- Body of a hand-moved heating arm; it houses leads and mechanism. A clip-on lid closes its front.
- Datum: back face, its middle (y), arm's lower end (z); depth d forward.
- End caps with 2 mm flanges make 830 overall. Screws: M3 at y ±10, z 7; M4 at y ±9, z 822; near side M4 at d 12 and 53, z 816.
- Through the back: 24 mm flanges at z 58, 173, 288; 10 mm bolt at z 565; connector, 60 × 35 opening at z 765, M4 on 83 × 32.
- 10 mm spring presses at z 516.25, 2.5 mm into the back wall's face at most.
- Inside blocks, M4: y 0, z 30, 145, 260, 328; y ±11, z 565; y ±4.5, z 650, 670. Board, M3: y ±11, z 415, 495.
- Both sides: 4 mm dowels, d 10, 25, and M4, d 17, z 655; M3, d 16, 46, z 671; M3, d 27.5, z 521.5, 532.5.
- Passes between guides 40.6 mm apart. Bending 40 N m. 15 yearly.
- The leads inside carry 230 V; the body is earthed through the end caps' screws and the M4 at y 0.

A stock aluminium duct, 40 mm wide with its own clip lid, passes the 40.6 mm gap with 0.3 mm on each side and needs no die. Its back is 4 mm thick and its sides 2.5. The section has about 280,000 mm⁴, so 40 N m gives roughly 7 MPa, and the many holes do no harm.

It is sawn to 826 mm, which leaves 2 mm at each end for the caps' flanges.

Openings are slightly larger than what passes: 25 mm for the flanges, 10.5 for the bolt, 5 for the dowels. The dowels must bear in the block inside and not on a thin wall. The spring gets a pocket 11 mm across and 1.5 deep. The connector's M4 threads are cut straight into the back. Screws for the lower blocks and the board are countersunk.

The back is milled, the threads and side holes are made in jigs, and the piece is anodised with the threads and the earthing screws' seats masked.

CAD program (build123d, mm):

```python
"""Channel. x = 0 is the back face and depth d runs toward -x; the copper that the back faces lies toward +x."""

import math
from collections import namedtuple
from build123d import *

TO_COPPER, FROM_COPPER = (1, 0, 0), (-1, 0, 0)
FAR = (0, 1, 0)
SIDES = (-1, 1)  # near, far
ON = (Align.CENTER, Align.CENTER, Align.MIN)
PITCH = {2.5: 0.45, 3: 0.5, 4: 0.7, 5: 0.8, 6: 1, 8: 1.25}
CLEARANCE = {3: 3.4, 4: 4.5, 5: 5.5, 6: 6.6, 8: 9}
SUNK_HEAD = 2.24  # ISO 10642: across, in thread diameters
COUNTERBORE = {4: (7.5, 4.4), 5: (9.5, 5.4)}  # across, deep
DRILL_POINT = 118
PILOT_PAST = 2.5  # pitches of drilled hole under a blind thread
REAM_STOCK, REAM_PAST = 0.2, 1  # a reamed hole is drilled so much smaller and, if blind, so much deeper
LEAD_IN = 0.3
Holes = namedtuple("Holes", "kind size depth way places blind", defaults=[False])
BEAM_H = 80
BEAM_Z = 565
BEAM_BOTTOM = BEAM_Z - BEAM_H / 2
SWING_X, SWING_Z = -10, 652
PLATE_T = 2
PIN_D = 4
LUG_Z, LUG_SCREWS = 3, (-32, -18)
DOWEL_X = -25
JACK_X = -40
LUG_PINS = (JACK_X, DOWEL_X)
CARRIAGE_T = 10
BOTTOM_PLATE_Z = 498
SLIDER_Z = BOTTOM_PLATE_Z + CARRIAGE_T
SLIDER_H = BEAM_BOTTOM - 0.5 - SLIDER_Z
OPENER_Z = SLIDER_Z + SLIDER_H / 2
OPENER_BORE = 11
OPENER_SEAT = 1.5
ANGLE_TOP = 538
ARM_X = -25
ARM_W = 40
ARM_L = 830
ARM_BACK, ARM_WALL, ARM_R = 4, 2.5, 1
ARM_IN = ARM_W / 2 - ARM_WALL
SEAM_X = -71
LAP_L = 4
LAP_T = 1.2
TONGUE_PLAY = 0.2
CATCH_X = -61.5
BARB = 0.35
BARB_L = 3
CLEAR_X = CATCH_X + BARB_L
GROOVES_X, GROOVE_W, GROOVE_DEEP = (-24, -38, -52), 0.8, 0.3
BOTTOM_CAP_H = 12
CAP_T = 2
CAP_SCREWS_X, CAP_SCREW_Z = (-53, -12), 816
CAP_BACK_SCREWS = [(y, 822) for y in (-9, 9)]
BOTTOM_SCREWS_Y = (-10, 10)
BOTTOM_SCREW_Z = (CAP_T + BOTTOM_CAP_H) / 2
YOKE_SCREWS_X, YOKE_SCREW_Z = (-46, -16), 671
YOKE_BACK_SCREWS = [(y, z) for y in (-4.5, 4.5) for z in (650, 670)]
LUG_SHIFT = SWING_X - ARM_X
STOP_ANGLE_X = -19
STOP_ANGLE_H = 22
STOP_ANGLE_SCREW = 8.5
STOP_ANGLE_SCREWS_Z = (-5.5, 5.5)
BOLT_D = 10
HOUSING_SCREWS_Y = (-11, 11)
HEAD_LOW, HEAD_PITCH = 58, 115
HEADS_Z = [HEAD_LOW + k * HEAD_PITCH for k in range(3)]
BUSH_FLANGE = 24
CARRIER_SCREWS_Z = [z - 28 for z in HEADS_Z] + [HEADS_Z[-1] + 40]
PLUG_Z = 765
BASE_SCREWS = [(x, y) for x in (-41.5, 41.5) for y in (-16, 16)]
WINDOW_L, WINDOW_W, WINDOW_R = 60, 35, 4  # the panel cut-out of size 10B
BOARD_Z = 455
BOARD_SCREWS = [(x, y) for x in (-40, 40) for y in (-11, 11)]
YOKE_WAYS = [*[(x + LUG_SHIFT, SWING_Z + LUG_Z, PIN_D + 1) for x in LUG_PINS], (LUG_SCREWS[0] + LUG_SHIFT, SWING_Z + LUG_Z, CLEARANCE[4]), *[(x, YOKE_SCREW_Z, CLEARANCE[3]) for x in YOKE_SCREWS_X]]
HOUSING_SCREW_HOLES = Holes("countersink", 4, ARM_BACK, FROM_COPPER, [(0, y, BEAM_Z) for y in HOUSING_SCREWS_Y])
CARRIER_SCREW_HOLES = Holes("countersink", 4, ARM_BACK, FROM_COPPER, [(0, 0, z) for z in CARRIER_SCREWS_Z])
BOTTOM_SCREW_HOLES = Holes("countersink", 3, ARM_BACK, FROM_COPPER, [(0, y, BOTTOM_SCREW_Z) for y in BOTTOM_SCREWS_Y])
STANDOFF_SCREW_HOLES = Holes("countersink", 3, ARM_BACK, FROM_COPPER, [(0, y, BOARD_Z + x) for x, y in BOARD_SCREWS])
BACK_SCREW_HOLES = Holes("drill", CLEARANCE[4], ARM_BACK, FROM_COPPER, [(0, y, z) for y, z in YOKE_BACK_SCREWS + CAP_BACK_SCREWS])
CHANNEL_BACK_HOLES = [
    Holes("drill", BUSH_FLANGE + 1, ARM_BACK, FROM_COPPER, [(0, 0, z) for z in HEADS_Z]),
    Holes("drill", BOLT_D + 0.5, ARM_BACK, FROM_COPPER, [(0, 0, BEAM_Z)]),
    Holes("pocket", OPENER_BORE, OPENER_SEAT, FROM_COPPER, [(0, 0, OPENER_Z)]),
    HOUSING_SCREW_HOLES, CARRIER_SCREW_HOLES, BOTTOM_SCREW_HOLES, STANDOFF_SCREW_HOLES, BACK_SCREW_HOLES,
    Holes("tap", 4, ARM_BACK + 2, FROM_COPPER, [(0, y, PLUG_Z + x) for x, y in BASE_SCREWS], True),
]
CHANNEL_SIDE_HOLES = [
    Holes("drill", CLEARANCE[4], ARM_WALL, FAR, [(x, -ARM_W / 2, CAP_SCREW_Z) for x in CAP_SCREWS_X]),
    *[Holes("drill", d, ARM_WALL, (0, -s, 0), [(x, s * ARM_W / 2, z)]) for s in SIDES for x, z, d in YOKE_WAYS],
    *[Holes("drill", CLEARANCE[3], ARM_WALL, (0, -s, 0), [(STOP_ANGLE_X - STOP_ANGLE_SCREW, s * ARM_W / 2, ANGLE_TOP - STOP_ANGLE_H / 2 + z) for z in STOP_ANGLE_SCREWS_Z]) for s in SIDES],
]


def facing(point, way, x=None):
    """A place whose z points along way."""
    return Location(Plane(point, x_dir=x or (TO_COPPER if abs(way[0]) < 0.5 else FAR), z_dir=way))


def drill_point(d):
    return d / 2 / math.tan(math.radians(DRILL_POINT / 2))


def pilot(row):
    """Size and depth of the drill that opens a row of holes."""
    if row.kind == "tap":
        return round(row.size - PITCH[row.size], 1), row.depth + PILOT_PAST * PITCH[row.size] * row.blind
    if row.kind == "ream":
        return round(row.size - REAM_STOCK, 1), row.depth + REAM_PAST * row.blind
    return row.size if row.kind in ("drill", "pocket") else CLEARANCE[row.size], row.depth


def has_lead_in(row):
    """Only reamed holes deeper than PLATE_T have one."""
    return row.kind == "ream" and row.depth > PLATE_T


def cut_holes(table):
    """Cuts a table of holes into the part that is being built."""
    for row in table:
        d, deep = pilot(row)
        with Locations(*[facing(place, row.way) for place in row.places]):
            Cylinder((row.size if row.kind in ("tap", "ream") else d) / 2, row.depth, align=ON, mode=Mode.SUBTRACT)
            if row.blind:
                Cylinder(d / 2, deep, align=ON, mode=Mode.SUBTRACT)
                with Locations((0, 0, deep)):
                    Cone(d / 2, 0, drill_point(d), align=ON, mode=Mode.SUBTRACT)
            if row.kind == "counterbore":
                Cylinder(COUNTERBORE[row.size][0] / 2, COUNTERBORE[row.size][1], align=ON, mode=Mode.SUBTRACT)
            if row.kind == "countersink":
                Cone(SUNK_HEAD * row.size / 2, d / 2, (SUNK_HEAD * row.size - d) / 2, align=ON, mode=Mode.SUBTRACT)
            if has_lead_in(row):
                Cone(row.size / 2 + LEAD_IN, row.size / 2, LEAD_IN, align=ON, mode=Mode.SUBTRACT)


def rounded(corners):
    """A sketch through corners (x, y, radius)."""
    with BuildSketch() as shape:
        with BuildLine():
            Polyline(*[c[:2] for c in corners], close=True)
        make_face()
        for x, y, radius in corners:
            if radius:
                fillet(shape.vertices().sort_by_distance((x, y, 0))[0], radius)
    return shape.sketch


def both_halves(half, axis=0):
    """A half outline and its mirror image, with that coordinate turned round."""
    return half + [tuple(-v if k == axis else v for k, v in enumerate(corner)) for corner in reversed(half)]


def channel_section():
    w = ARM_W / 2
    grooves = [corner for x in GROOVES_X for corner in ((x + GROOVE_W / 2, w, 0), (x, w - GROOVE_DEEP, 0), (x - GROOVE_W / 2, w, 0))]
    lap = [(SEAM_X + 0.4, w, 0), (SEAM_X, w - 0.4, 0), (SEAM_X, ARM_IN + LAP_T, 0), (SEAM_X - LAP_L, ARM_IN + LAP_T, 0), (SEAM_X - LAP_L, ARM_IN, 0)]
    floor = ARM_IN + BARB + TONGUE_PLAY
    catch = [(CATCH_X, ARM_IN, 0), (CATCH_X, floor, 0), (CLEAR_X, floor, 0), (CLEAR_X + 0.5, ARM_IN, 0)]
    return rounded(both_halves([(0, w, ARM_R), *grooves, *lap, *catch, (-ARM_BACK, ARM_IN, 0)], 1))


with BuildPart() as channel:
    with BuildSketch(Plane.XY.offset(CAP_T)):
        add(channel_section())
    extrude(amount=ARM_L - 2 * CAP_T)
    with BuildSketch(Plane.YZ):  # the connector's leads come through here
        with Locations((0, PLUG_Z)):
            RectangleRounded(WINDOW_W, WINDOW_L, WINDOW_R)
    extrude(amount=-ARM_BACK, mode=Mode.SUBTRACT)
    cut_holes(CHANNEL_BACK_HOLES + CHANNEL_SIDE_HOLES)

result = channel.part
```
